A plate peg on a storage rack needs a foot that fixes it to the post. Measure from the peg's axis at the post's face.

- The post's face is flat and 40 wide. M10 bolts pass through it 33 above and 33 below the axis, with 20 mm washers. At the highest peg, the post ends 52 above the axis.
- The peg is a steel tube, 25 outside and 20 inside, joined permanently to the outer face. Its far end gets plugged, and the tube must vent and drain while it is washed and coated.
- A rubber ring about 46 across lies round the peg on the outer face.
- Load: 490 N down, 101 mm out from the post's face. No yielding at 1.5 times.
- Hands pass close by, so no sharp corners.
- The yearly need is 120,000.

The peg's load makes 490 x 101 = 49.5 N m at the post. I take the worst pivot, the peg's lower edge. The upper bolt is then 45.5 away and pulls 1.09 kN. It bends the plate at the peg's upper edge, 20.5 from the bolt, with 22 N m.

A plate 40 wide and 4 thick has 107 mm³ there, so the stress is 209 MPa, or 314 at 1.5 times. S235 would yield; S355 holds, and it welds well.

The plate matches the post's width and is 90 high, which leaves 12 beyond each bolt's centre, enough for the washer. The corners have 5 mm radii. A third 10.5 hole in the middle opens into the peg and lets it vent and drain.

With 120,000 a year, a die pierces and blanks the plates from strip. They are tumbled, then coated once the peg is welded on.

The model, in OpenSCAD:

```openscad
// Flange.

$fn = 96;

TUBE = 40;
HOLE = 10.5;  // ISO 273 fine, for M10
FLANGE_L = 90;
FLANGE_R = 5;
FLANGE_PITCH = 66;
FLANGE_T = 4;  // on the stout side, for 50 kg a peg
length = FLANGE_L;
pitch = FLANGE_PITCH;
eps = 0.01;

difference() {
    linear_extrude(FLANGE_T)
        offset(r = FLANGE_R)
            offset(delta = -FLANGE_R)
                square([TUBE, length], center = true);

    // the middle hole drains the welded tube
    for (y = [-pitch / 2, 0, pitch / 2])
        translate([0, y, -eps])
            cylinder(d = HOLE, h = FLANGE_T + 2 * eps);
}
```
